We need the panel that closes the back of a welding robot's base and carries its two cable connectors. The opening is 116 × 106 mm, in the middle of a flat machined face of 148 × 138 mm, which stands 1 mm proud of the casting round it. Measured from the middle of the opening, the base has eight M5 threads at x = 0 and ±66, y = 0 and ±61, with none in the centre. A 2 mm rubber gasket lies between.

Both connectors are size 16 B. Each needs a cut-out of 86 × 35 mm and four M4 screws on 103 × 32 mm, and has a flange of 114 × 44 mm. They are fitted from outside, and nobody can hold a nut behind them. The panel takes the push and pull of heavy plugs by hand, among weld spatter. We build 400 a year.

The panel has to hold two connectors stiffly and press a gasket evenly. I laser-cut it from 4 mm mild steel and paint it. At 148 × 138 mm it overlaps the opening by 16 mm all round, and the eight 5.5 mm holes run down the middle of that land, 8 mm from either edge.

The cut-outs sit one above the other, 27 mm either side of centre. That leaves 19 mm of steel between them and 10 mm between the connector flanges, and everything behind the panel clears the opening. The flanges end at x = 57, about 4 mm short of the M5 button heads at 66.

The eight M4 holes are tapped in the plate itself, because there is no access for nuts. Four millimetres gives 4 / 0.7 = 5.7 pitches of thread, enough for screws that only hold a connector. Corners are rounded to 8 mm outside and 3 mm in the cut-outs.

The model, in FreeCAD:

```python
"""Connector plate."""

import FreeCAD as App
import Part
from FreeCAD import Vector

CLEAR = {3: 3.4, 4: 4.5, 5: 5.5, 6: 6.6, 8: 9, 10: 11, 12: 13.5}  # ISO 273, medium
CONNECTOR_PLATE = (148, 138)
SOCKET_ROWS = (-27, 27)
SOCKET_CUTOUT = (86, 35)
SOCKET_GRID = (103, 32)
THICKNESS = 4


def grid_of(size, centre=(0, 0)):
    return [(centre[0] + a * size[0] / 2, centre[1] + b * size[1] / 2) for a, b in ((-1, -1), (1, -1), (1, 1), (-1, 1))]


def oblong(size, radius, start, end, centre=(0, 0)):
    """A block with rounded upright edges, from one level of Z to another."""
    corner = Vector(centre[0] - size[0] / 2, centre[1] - size[1] / 2, start)
    block = Part.makeBox(size[0], size[1], end - start, corner)
    upright = [e for e in block.Edges if e.BoundBox.ZLength > (end - start) / 2]
    return block.makeFillet(radius, upright)


def drill_through(d, points, start, end):
    return [Part.makeCylinder(d / 2, end - start + 2, Vector(x, y, start - 1)) for x, y in points]


PLATE_SCREWS = [(66 * a, 61 * b) for a in (-1, 0, 1) for b in (-1, 0, 1) if a or b]
SOCKET_POINTS = [p for row in SOCKET_ROWS for p in grid_of(SOCKET_GRID, (0, row))]

plate = oblong(CONNECTOR_PLATE, 8, 0, THICKNESS)
cuts = drill_through(CLEAR[5], PLATE_SCREWS, 0, THICKNESS)
cuts += [oblong(SOCKET_CUTOUT, 3, -1, THICKNESS + 1, (0, row)) for row in SOCKET_ROWS]
cuts += drill_through(4, SOCKET_POINTS, 0, THICKNESS)  # socket screws

result = plate.cut(cuts).removeSplitter()
Part.show(result)
```
